- A thumb presses this part to unlock the height of a laboratory instrument.
- Datum: centre of the button's place on the outer face of a 1.5 mm sheet wall. The opening there is cut to suit.
- Behind it, a horizontal latch plate 2 mm thick has its edge 2 mm inside the outer face. It must be pushed 2.3 mm further in.
- A fixed block lies 5.3 mm inside the outer face and may serve as the stop. It reaches from 1 to 15 mm above the datum; below the latch there is nothing at that depth.
- The wall is flat only as far as 12 mm toward the rear of the datum.
- The latch's spring pushes back with 6 to 8.5 N.
- The part must not fall out when the wall is in place, nor turn.
- Gloved hands, traces of reagent; 250 a year.

At 8.5 N a broad face is kinder to a gloved thumb, so the button is 17 × 22 mm with 3 mm corners. I mill it from black acetal, which slides in the sheet opening without grease.

It is 5.5 mm thick and stands 2.5 mm proud. After the 2.3 mm stroke it is still 0.2 mm proud, and the upper half of its back rests on the fixed block, so a hard push on the upper half does not load the latch. A hard push at the centre or lower tips the button and does load it. To spare the latch there too, a second stop is needed at the same depth, from just below the latch down to 11 mm under the datum.

A rim 2 mm wide and 0.9 mm thick runs round the back and keeps the button behind the wall. With it the part is 21 mm wide, or 10.5 mm to the rear of centre, inside the flat. The rectangular shape stops it turning.

Across the back runs a slot 2.4 mm wide and 1 mm deep. It rides on the 2 mm latch edge and needs no fastener. The front edge has a 0.6 mm chamfer.

The part in FreeCAD (millimetres):

```python
"""Release button.

The origin is the centre of its back, at rest 3 mm inside the brief's datum; x to the rear, y down, z outward."""

import FreeCAD as App
import Part
from FreeCAD import Vector

BUTTON_W = 17
BUTTON_H = 22
BUTTON_R = 3
BUTTON_T = 5.5
BUTTON_EDGE = 0.6
BUTTON_RIM, BUTTON_SLOT = (2, 0.9), (2.4, 1)  # the rim keeps it behind the shell, the slot rides on the latch


def rounded_plate(width, height, radius, thickness):
    """A plate centred on the origin, its back at z = 0, with rounded corners."""
    plate = Part.makeBox(width, height, thickness, Vector(-width / 2, -height / 2, 0))
    corners = [e for e in plate.Edges if e.BoundBox.ZLength > thickness / 2]
    return plate.makeFillet(radius, corners)


button = rounded_plate(BUTTON_W, BUTTON_H, BUTTON_R, BUTTON_T)
top_edges = [e for e in button.Edges if e.CenterOfMass.z > BUTTON_T - 0.01]
button = button.makeChamfer(BUTTON_EDGE, top_edges)

rim = rounded_plate(
    BUTTON_W + 2 * BUTTON_RIM[0],
    BUTTON_H + 2 * BUTTON_RIM[0],
    BUTTON_R + BUTTON_RIM[0],
    BUTTON_RIM[1],
)
button = button.fuse(rim).removeSplitter()

slot = Part.makeBox(2 * BUTTON_W, BUTTON_SLOT[0], BUTTON_SLOT[1], Vector(-BUTTON_W, -BUTTON_SLOT[0] / 2, 0))
button = button.cut(slot).removeSplitter()

result = button
Part.show(result)
```
